- Job: seal the battery door of a drone that flies in rain. The door is opened at every battery change.
- Centre of the opening is the datum, x across.
- Door and frame are both 184 × 114 mm outside, with 8 mm corners. The opening is 152 × 92 with 2 mm corners, and flares by 1.5 mm all round at the seal's face.
- Two round stops on the door, 10 mm across, stand at x = ±84.5 on the horizontal centreline. They hold the gap at 2.1 mm.
- The door's screws pass through these stops into blind threads in the frame.
- Only two hand screws press the door shut.
- IP54, -20 to 55 °C.
- One per aircraft, 120 aircraft a year.

With only two hand screws, the seal has to be soft. Closed-cell foam, 3 mm thick and squeezed to 2.1 mm, closes at 30%.

The foam runs from the outer edge in to the 152 × 92 outline: 11 mm wide above and below, 16 mm at the sides.

A round hole for each stop would leave a strip only 2.4 mm wide towards the outside, easily torn at a battery change. I open the holes outwards into notches 10.2 mm wide instead. The sealing line then runs inside the screws, where 3.4 mm of foam remains at the narrowest place, 1.9 mm of it on the frame's flat face. Water that follows a screw ends in a blind thread outside this line.

The shape is flat, so a laser cuts it from sheet. Adhesive backing holds it to the door.

The model, in OpenSCAD:

```openscad
// Hatch gasket.

$fn = 96;

GASKET_T = 3;
GASKET_PLAY = 0.2;
HATCH_STOP = 10;
DOOR = [152, 92];
HATCH_SIZE = [184, 114];
LATCH_X = 84.5;

module rounded_rect(size, r) {
    offset(r = r)
        square([size.x - 2 * r, size.y - 2 * r], center = true);
}

module slot(separation, height) {
    hull()
        for (x = [-separation / 2, separation / 2])
            translate([x, 0])
                circle(d = height);
}

linear_extrude(height = GASKET_T)
    difference() {
        rounded_rect(HATCH_SIZE, 8);
        rounded_rect(DOOR, 2);
        for (a = [0, 180])  // notches, open to the outside
            rotate(a)
                translate([HATCH_SIZE.x / 2, 0])
                    slot(HATCH_SIZE.x - 2 * LATCH_X, HATCH_STOP + GASKET_PLAY);
    }
```
